- Four of these carry a powder-coating vacuum chamber above its base plate. They leave room for the pipe flanges beneath it and should pass little heat.
- Datum: the base plate's top face. The chamber's flat aluminium underside is 44 mm above it.
- An M6 screw comes up through the base plate on each leg's axis, into a thread in the chamber.
- At one front leg the base plate is only a strip: it ends 9 mm in front of the leg's axis, and an opening begins 10 mm behind it.
- The whole reactor weighs about 35 kg, by estimate.
- The chamber's underside reaches 80 °C; the base plate stays near 30 °C. Dry indoor air.
- 120 a year.

Weight hardly matters here; heat and the narrow seat do. The leg is a plain sleeve, 16 mm across, with a 6.6 mm bore for the M6 screw. Its section is π/4 x (16² - 6.6²) = 167 mm². Even with all 35 kg on one leg, that is 343/167 = 2 MPa.

Stainless 304 conducts about a tenth as well as aluminium. Each sleeve passes 16 W/m K x 0.000167 m² x 50 K/0.044 m = 3 W, so little heat reaches the base plate.

At 16 mm the leg stands wholly on the front strip, with 1 mm to spare at the plate's edge and 2 mm at the opening.

Bright bar already has the right diameter, so only the ends are faced and the bore drilled. Facing all four to 44 mm sets the chamber level without shims.

CAD program (CadQuery, mm):

```python
"""Chamber leg."""

import cadquery as cq

DECK_Z = 785
BOX_Z = 972
BOX_H = 368
PLINTH_T = 8
ROOM = (200, 230)
ROOM_WALL = 20
ROOM_OUT = (ROOM[0] + 2 * ROOM_WALL, ROOM[1] + 2 * ROOM_WALL)
BASE_Z = DECK_Z - BOX_Z
CLEAR = {3: 3.4, 4: 4.5, 5: 5.5, 6: 6.6, 8: 9}

UNDERSIDE = -ROOM_OUT[1] / 2
HOOD_Z = (BASE_Z + PLINTH_T, BOX_H / 2)
d = 16
bore = CLEAR[6]
length = UNDERSIDE - HOOD_Z[0]

sleeve = cq.Workplane("XY").circle(d / 2).circle(bore / 2).extrude(length)

result = sleeve
```
